This cap closes the rear of a spring housing on a robot, 200 a year. The datum is the housing's end face.

The housing is a steel tube, 245 mm outside, with an internal M234 x 2 thread that runs 26 mm in. Four countersunk holes for M6 screws go through its wall, 10 mm in, at 45° to the vertical.

Inside, a 228 mm steel piston comes as near as 33 mm. A nut in its middle, 64 mm across, and the nut's stud stand up to 25 mm out of its back. Springs push it towards the cap with 14 to 38 kN, and only its rod holds it back. If the rod breaks, the cap has to catch it, with about 5.5 kJ.

For assembly, fitters must push the piston forward against 14 kN from outside. Its back is flat between 104 and 216 mm diameter. Air must pass as the piston moves.

The broken rod decides the shape. A threaded ring, 234 mm outside and 194 inside, reaches 26 mm into the housing. Its hollow clears the nut and stud, by 1 mm when it catches the piston. The piston would strike the ring's end, so the blow goes straight into the thread and doesn't bend the cap's disc. About 22 mm of thread give 8,100 mm² in shear, or some 1.6 MN in S355. The housing is only 5.5 mm thick round the thread, 4,100 mm² in section, and yields sooner, just under 1.5 MN. To stop 5.5 kJ at that load takes nearly 4 mm, far more than the steel springs, so parts must yield to catch the piston. These sums don't show that the cap then stays in. Before the caps are made in number, a loaded piston must be released onto one, behind a guard.

The cap is turned in one piece. Its 14 mm disc matches the housing's 245 mm and has a 10 mm radius outside. A 4 mm groove lets the thread run out.

Four radial M6 threads in the ring meet the housing's screws, which only stop it from turning. The big thread decides at which angle the cap stops, so these four are drilled and tapped through the housing's holes, with the cap screwed home in the empty housing. The two then stay a pair.

Two M12 threads, 70 mm either side of the centre, take jacking screws that bear on the piston's flat back with 7 kN each. A 28 mm hole in the middle takes a vent plug for the air.

The model, in CadQuery:

```python
"""Rear cap."""

from math import cos, radians, sin
import cadquery as cq

LEAD_IN = 0.8

BARREL_D = 245
BARREL_WALL = 7.5  # cylinder tube, bought honed
BARREL_BORE = BARREL_D - 2 * BARREL_WALL
CAP_RIM = 14
CAP_SPIGOT = 20
CAP_THREAD, CAP_RELIEF = (234, 2, 26), 4  # the rear cap is screwed in, and its thread bears 1.6 MN in shear; its four screws only lock it
VENT_D = 28
CAP_SCREWS = (45, 135, 225, 315)
CAP_GROOVE = (CAP_RELIEF, 1.5)  # the thread runs out in it
JACK_THREADS = [(0, -70), (0, 70)]  # two screws in them push the piston forward against its springs; open, they vent

rim_r = BARREL_D / 2
thread_r = CAP_THREAD[0] / 2
top = CAP_THREAD[2]
vent_r = VENT_D / 2
inner_r = (BARREL_BORE - 36) / 2
groove_width, groove_depth = CAP_GROOVE

cap = (
    cq.Workplane("XZ")
    .moveTo(rim_r - 10, -CAP_RIM)
    .threePointArc(
        (rim_r - 10 + 10 * cos(radians(45)), 10 - CAP_RIM - 10 * sin(radians(45))),
        (rim_r, 10 - CAP_RIM),
    )
    .lineTo(rim_r, -LEAD_IN)
    .lineTo(rim_r - LEAD_IN, 0)
    .lineTo(thread_r - groove_depth, 0)
    .lineTo(thread_r - groove_depth, groove_width)
    .lineTo(thread_r, groove_width)
    .lineTo(thread_r, top - LEAD_IN)
    .lineTo(thread_r - LEAD_IN, top)
    .lineTo(inner_r + LEAD_IN, top)
    .lineTo(inner_r, top - LEAD_IN)
    .lineTo(inner_r, 0)
    .lineTo(vent_r + LEAD_IN, 0)
    .lineTo(vent_r, -LEAD_IN)
    .lineTo(vent_r, LEAD_IN - CAP_RIM)
    .lineTo(vent_r + LEAD_IN, -CAP_RIM)
    .close()
    .revolve(360, (0, 0, 0), (0, 1, 0))
)

jack_holes = (
    cq.Workplane("XY", origin=(0, 0, -CAP_RIM - 1))
    .pushPoints(JACK_THREADS)
    .circle(12 / 2)
    .extrude(CAP_RIM + 1)
)
cap = cap.cut(jack_holes)

screw_hole = (
    cq.Workplane("YZ", origin=(thread_r - 21, 0, CAP_SPIGOT / 2))
    .circle(6 / 2)
    .extrude(21 + 1)
)
for angle in CAP_SCREWS:
    cap = cap.cut(screw_hole.rotate((0, 0, 0), (0, 0, 1), angle))

result = cap
```
